A technician who leans over a pump's hood needs something to hold on to. Three grab handles go on each hood, 60 a year.

- They sit on painted steel sheet, 3.04 mm thick.
- Two of them go on a strip only 25 mm high, between the hood's lower edge and a window pane above.
- Room for four fingers: at least 120 mm long and 35 mm deep.
- Pull: 300 N in any direction at the middle.
- No sharp bends where the hand goes, and nothing that can work loose from vibration.

A bow of flat bar fits the low strip and gives a hand enough room. The bar is 6.35 × 12.7 mm S235, bent the easy way, with its 12.7 mm width lying along the sheet.

The legs are 160 mm apart and the grip stands 40 mm out, both to the bar's centre. That leaves 154 × 37 mm inside. Both corners are bent to a 14 mm radius at the centre line, so the fingers meet a curve of about 11 mm.

A 300 N pull straight out, with the grip taken as a simple beam, gives 300 × 160 / 4 = 12 N m. Over a modulus of 85 mm³ that is 141 MPa, below the 235 MPa yield. The square-cut legs are welded to the sheet, so no screw can shake loose, and the handle is painted after welding.

The model, in build123d:

```python
"""Hood handle."""

import functools
from collections import namedtuple
from build123d import *

STEEL = "mild steel S235"
Section = namedtuple("Section", "kind w h wall")
PIECES = {}


def register(build, **entry):
    """Lists a piece under its function's name, and builds it only once."""
    piece = functools.cache(build)
    words = build.__name__.removeprefix("make_").replace("_", " ")
    piece.title = words[0].upper() + words[1:]
    PIECES[piece.title] = entry
    return piece


def made(material, finish=None, **more):
    return lambda build: register(build, folder=build.__name__.removeprefix("make_"), material=material, finish=finish or material, **more)


def bent(points, radius, profile):
    """Stock bent through the points; profile is (diameter, wall) of a tube or a Section of flat bar."""
    with BuildPart() as part:
        with BuildLine() as path:
            FilletPolyline(*points, radius=radius)
        first, second, third = (Vector(p) for p in points[:3])
        with BuildSketch(Plane(first, x_dir=third - second, z_dir=second - first)):
            if isinstance(profile, Section):
                Rectangle(profile.w, profile.h)
            else:
                Circle(profile[0] / 2)
                Circle(profile[0] / 2 - profile[1], mode=Mode.SUBTRACT)
        sweep(path=path.line)
    return part.part


HANDLE_BEND = 14
BOW_BAR, BOW_PATH = Section("rect", 6.35, 12.7, 0), [(-80, 0, 0), (-80, 0, 40), (80, 0, 40), (80, 0, 0)]


@made(STEEL, "#b9b9b8 paint")
def make_hood_handle():
    return bent(BOW_PATH, HANDLE_BEND, BOW_BAR)


result = make_hood_handle()
```
